The last joint of a robot arm needs a rear closure over its electronics that also carries a stick-on membrane key of 32 mm, whose lead enters 12.5 mm from the axis, at 60 degrees. Heights count from the joint's front seam, and angles from the high side of the housing's rim, anticlockwise seen from behind. The cast housing, 89 mm across, ends in a rim that crosses the axis at 84 mm and leans by 25 degrees; inside the rim is a rebate of 82.2 mm diameter, centred 0.5 mm off the axis towards the rim's low side, and on the rim a foam gasket 2.5 mm thick. Three M3 standoffs, 27 mm from the axis at 60, 180 and 300 degrees, end at 129.3 mm, and wires rise to 136 mm. People push and knock against it, in oil mist. 120 are needed a year, and two further joints of each robot take the same closure without a key.

With the two keyless joints, one shape is wanted 360 times a year. That repays a mould, so this cap is the common moulding with one 6 mm hole drilled for the lead. The key covers the hole. Centred on the lead, the hole would leave only 0.5 mm at the key's edge, too little to keep oil mist out if the key is stuck on slightly off centre. So the hole lies further in, 11 mm from the axis: that leaves 2 mm, and the 1.5 mm lead still passes straight through.

- PC-ABS takes knocks, and the colour goes right through. The wall is 2.4 mm, and 1.7 mm under the ring groove in the flat end.
- The shell carries on the housing's curve to a flat end at 140 mm, 83 mm across, with R4 at its edge.
- Its edge stays 1.8 mm off the rim, which squeezes the gasket by 28%.
- Three bosses stand on the standoffs, with the screw heads sunk in wells drafted by 1 degree.
- Twelve ribs, 1.2 mm wide at the tip, reach into the rebate with 0.2 mm of play at the rim. They centre the cap. The screws clamp it to the standoffs, which take a sideways push first; once the cap's edge has shifted by that play, the ribs pass the rest to the casting.

The model, in build123d:

```python
"""Wrist cap."""

import math
from dataclasses import dataclass
from types import SimpleNamespace as Sizes
from build123d import *

THIN = 1.9
GAUGE = 2.66
CLEAR = {2.5: 2.9, 3: 3.4, 4: 4.5, 5: 5.5, 6: 6.6, 8: 9}
POINT = 0.3  # height of a 118 degree drill's point, in diameters
LARGE_NECK = Sizes(name="Large", d=117, band=13, spigot=106, deep=12, bore=90, m=4, screw=10, pin=3, pin_l=10)
SMALL_NECK = Sizes(name="Small", d=85, band=11, spigot=75, deep=10, bore=64, m=3, screw=8, pin=2.5, pin_l=8)
LARGE = Sizes(
    name="Large", neck=LARGE_NECK, mouth=119, belly=122, belly_z=76, crown=110, crown_r=6, length=153, out=68, branch=77, blend=7,
    rim_z=107, slant=21, wall=4, groove=88, rebate=Sizes(d=113, x=-1.3, z=80),
    gear=Sizes(d=110, t=9, seat=21, body=90, end=48.5, face=76, bore=29, nose=35, hub=42, hub_end=54.5, pcd=102, m=4, screw=20, screws=12,
               out_pcd=57, out_m=4, out_screw=12, out_screws=12, in_pcd=35.5, in_m=3, in_screw=30, ratio=100),
    motor=Sizes(amps=18, d=85, stack=23, ends=5.5, gap_d=63, bore=51, rim=2.2, lead=2.9),  # leads of 2.5 mm2
    plug=Sizes(name="MR60", amps=30, l=20.5, w=8.2, h=29, pitch=6.2, hole=3),
    bearing=(30, 42), bearing_z=86, cup=94, can=90, cup_flange=4, ring=12, tube=22, tube_bore=19, shaft_bore=24, tail=28,
    clutch=Sizes(d=36, newtons=320), clip=Sizes(t=1.5, groove=26.6, lug=4.7, back=3.2, gap=4.2),  # slips at 2 N m, which is 205 at the joint; DIN 471
    star=Sizes(root=21, pin=30), rings=(40, 36), post_r=38, reader=(15, 31), plate=88, board=92, lead_r=35)
SMALL = Sizes(
    name="Small", neck=SMALL_NECK, mouth=88, belly=89, belly_z=45, crown=83, crown_r=4, length=140, out=54, branch=56, blend=10,
    rim_z=84, slant=25, wall=3.5, groove=44, rebate=Sizes(d=82.2, x=-0.5, z=59),
    gear=Sizes(d=80, t=7, seat=20, body=64, end=48.5, face=54, bore=19, nose=24, hub=32, hub_end=55.5, pcd=74, m=3, screw=16, screws=12,
               out_pcd=40, out_m=3, out_screw=10, out_screws=12, in_pcd=25.5, in_m=3, in_screw=16, ratio=80),
    motor=Sizes(amps=5.5, d=60, stack=10, ends=4.5, gap_d=43, bore=33, rim=1.8, lead=1.8),  # leads of 0.75 mm2
    plug=Sizes(name="MR30", amps=15, l=12.5, w=5.3, h=20, pitch=3.5, hole=1.7),
    bearing=(20, 32), bearing_z=73, cup=68, can=65, cup_flange=3, ring=9, tube=14, tube_bore=12, shaft_bore=15, tail=18,
    clutch=Sizes(d=25, newtons=100), clip=Sizes(t=1.2, groove=17, lug=3.9, back=2.4, gap=3.6),  # slips at 0.43 N m, which is 34 at the joint; DIN 471
    star=Sizes(root=16, pin=22), rings=(30, 26), post_r=27, reader=(10.5, 24.5), plate=65, board=70, lead_r=25)
BEARING_W = 7
INPUT = Sizes(screws=6, thread=4.5, engaged=4, relief=4)  # the rotor shaft's screws in the reducer, and the groove for their heads
CLUTCH = Sizes(washer=0.91, spring=1.5, h=7.5)  # bronze on hardened strip, friction 0.2
PLATE_POST, BOARD_POST, CAP_POST = 18, 15, 10
POST_ANGLE = 60
BOARD_T = 1.6
CAP_WALL = 2.4
CAP_WELL = 6.6
CAP_GAP = 1.8
DRAFT = 1
RIB = Sizes(count=12, w=1.2, deep=3.5, reach=4, play=0.15, draft=0.6)  # they centre a cap in its housing
for size in (LARGE, SMALL):  # the stack behind the motor
    size.seat = size.gear.seat + size.cup_flange
    size.stator_z = size.gear.hub_end + 2
    size.hub_end = size.stator_z + size.motor.stack
    size.hub_back = size.gear.hub_end + size.gear.in_screw - INPUT.engaged
    size.cup_end = size.bearing_z + BEARING_W + 2
    size.star_z = size.cup_end + CLUTCH.washer
    size.clip_z = size.star_z + THIN + CLUTCH.washer + CLUTCH.spring
    size.plate_z = size.cup_end + PLATE_POST
    size.plate_top = size.plate_z + GAUGE
    size.board_z = size.plate_top + BOARD_POST
    size.board_top = size.board_z + BOARD_T
    size.board_bore = size.tube + 2
    size.boss_z = size.board_top + CAP_POST
TEACH = Sizes(d=32, h=1.2, lead_r=12.5, lead_angle=60, hole=6, hole_r=11)  # the key on the last cap frees the arm for leading by hand
UP = (0, 0, 1)


def sin(angle):
    return math.sin(math.radians(angle))


def cos(angle):
    return math.cos(math.radians(angle))


def tan(angle):
    return math.tan(math.radians(angle))


def at(x, y, z, way=UP, x_dir=None):
    return (Plane((x, y, z), x_dir=x_dir, z_dir=way) if x_dir else Plane((x, y, z), z_dir=way)).location


def circle_of(r, count, z=0, start=0, way=UP):
    return [at(r * cos(a), r * sin(a), z, way, (1, 0, 0)) for a in (start + 360 * k / count for k in range(count))]


def prism(points, z0, z1, plane=Plane.XY, mode=Mode.ADD):
    extrude(plane.offset(z0) * Face(Wire.make_polygon(points)), z1 - z0, dir=plane.z_dir, mode=mode)


def half_section(profile):
    return Face(Wire.make_polygon([(d / 2, 0, z) for d, z in profile]))


@dataclass(frozen=True)
class Bore:
    """A drilled hole; the z of its place points out of the metal."""
    place: Location
    d: float
    depth: float
    through: bool = False
    tap: float = 0
    tap_depth: float = 0
    sink: float = 0
    counter: float = 0
    counter_depth: float = 0
    ream: bool = False
    pitch: float = 0


def drilled(places, d, depth):
    return [Bore(p, d, depth, True) for p in places]


def drill(holes):
    cutters = []
    for h in holes:
        end = -h.depth - 0.3 * h.through
        if h.sink:
            mouth = [(h.sink, 0.3), (h.sink, 0), (h.d, (h.d - h.sink) / 2)]
        elif h.counter:
            mouth = [(h.counter, 0.3), (h.counter, -h.counter_depth), (h.d, -h.counter_depth)]
        elif h.tap and not h.through:
            mouth = [(h.tap, 0.3), (h.tap, -h.tap_depth), (h.d, -h.tap_depth)]
        else:
            mouth = [(h.tap or h.d, 0.3)]
        foot = [(mouth[-1][0], end), (0, end if h.through else end - POINT * h.d)]
        cutters.append(h.place * Solid.revolve(half_section([(0, 0.3), *mouth, *foot]), 360, Axis.Z))
    if cutters:
        add(cutters, mode=Mode.SUBTRACT)


def skin_radius(j, z):
    end, d = (0, j.mouth) if z < j.belly_z else (j.length, j.crown)
    return (j.belly - (j.belly - d) * ((z - j.belly_z) / (end - j.belly_z)) ** 2) / 2


def barrel(j, z0, z1, less=0.0, edge=0.0, foot=0.0):
    """The joint's skin from z0 to z1, or the room `less` inside it."""
    points = [(skin_radius(j, z) - less, z) for z in (z0 + (z1 - z0) * k / 8 for k in range(9))]
    with BuildPart() as body:
        with BuildSketch(Plane.YZ) as section:
            with BuildLine():
                Spline(*points)
                Polyline(points[-1], (0, z1), (0, z0), points[0])
            make_face()
            for end, r in ((-1, edge), (0, foot)):
                if r:
                    fillet(section.vertices().group_by(Axis.Y)[end].sort_by(Axis.X)[-1], r)
        revolve(axis=Axis.Z)
    return body.part.rotate(Axis.Z, 90)


def rim_plane(j, above=0.0):
    return Plane((0, 0, j.rim_z), x_dir=(cos(j.slant), 0, sin(j.slant)), z_dir=(-sin(j.slant), 0, cos(j.slant))).offset(above)


def posts(j, z, way=UP):
    return circle_of(j.post_r, 3, z, POST_ANGLE, way)


def cap_bosses(j):
    taper = 2 * tan(DRAFT) * (j.length - j.boss_z)
    boss = [(0, j.boss_z), (CAP_WELL + 3, j.boss_z), (CAP_WELL + 3 + taper, j.length - 1), (0, j.length - 1)]
    return [p * Solid.revolve(half_section(boss), 360, Axis.Z) for p in posts(j, 0)]


def cap_recesses(j):
    """The screw wells and the ring in the crown."""
    floor, taper = j.boss_z + 2, 2 * tan(DRAFT) * (j.length - j.boss_z)
    well = [(0, j.boss_z), (CLEAR[3], j.boss_z), (CLEAR[3], floor), (CAP_WELL, floor), (CAP_WELL + taper, j.length + 1), (0, j.length + 1)]
    ring = [(j.groove - 0.8, j.length - 0.7), (j.groove + 0.8, j.length - 0.7), (j.groove + 2.4, j.length + 1), (j.groove - 2.4, j.length + 1)]
    return [p * Solid.revolve(half_section(well), 360, Axis.Z) for p in posts(j, 0)] + [Solid.revolve(half_section(ring), 360, Axis.Z)]


def cap_skin(j):
    return barrel(j, j.belly_z, j.length, edge=j.crown_r)


def cap_room(j):
    return barrel(j, j.belly_z, j.length - CAP_WALL, CAP_WALL, j.crown_r - CAP_WALL)


def cap_ribs(j):
    """Their tips stand in the housing's rebate, which takes a push on the cap."""
    ribs, inside, r = [], barrel(j, j.rebate.z - RIB.reach, j.length - 1, 1, j.crown_r), j.rebate.d / 2 - RIB.play
    for angle in (360 * (k + 0.5) / RIB.count for k in range(RIB.count)):
        rim = j.rim_z + (j.rebate.x + r * cos(angle)) * tan(j.slant)
        tip, ledge = rim - RIB.reach, rim + 2 * CAP_GAP
        lean = (j.length - tip) * tan(RIB.draft)
        with BuildPart() as rib:
            prism([(r - RIB.deep, tip), (r - 1, tip), (r - 0.1, tip + 1.5), (r, ledge), (j.belly, ledge), (j.belly, j.length), (r - RIB.deep - lean, j.length)], -5, 5, Plane.XZ)
            prism([(-RIB.w / 2, tip), (RIB.w / 2, tip), (RIB.w / 2 + lean, j.length), (-RIB.w / 2 - lean, j.length)], 0, j.belly, Plane.YZ, Mode.INTERSECT)
        ribs.append(Pos(j.rebate.x, 0) * Rot(0, 0, angle) * rib.part & inside)
    return ribs


def make_cap(j):
    with BuildPart() as cap:
        add(cap_skin(j))
        add(cap_room(j), mode=Mode.SUBTRACT)
        split(bisect_by=rim_plane(j, CAP_GAP), keep=Keep.TOP)
        add(cap_bosses(j) + cap_ribs(j))
        add(cap_recesses(j), mode=Mode.SUBTRACT)
    return cap.part


def teach_lead(z):
    """The middle of the lead's hole, further in than the lead, so that the key's edge covers it by 2."""
    return circle_of(TEACH.hole_r, 1, z, TEACH.lead_angle)


def wrist_cap_holes():
    return drilled(teach_lead(SMALL.length), TEACH.hole, CAP_WALL)


with BuildPart() as cap:
    add(make_cap(SMALL))
    drill(wrist_cap_holes())

result = cap.part
```
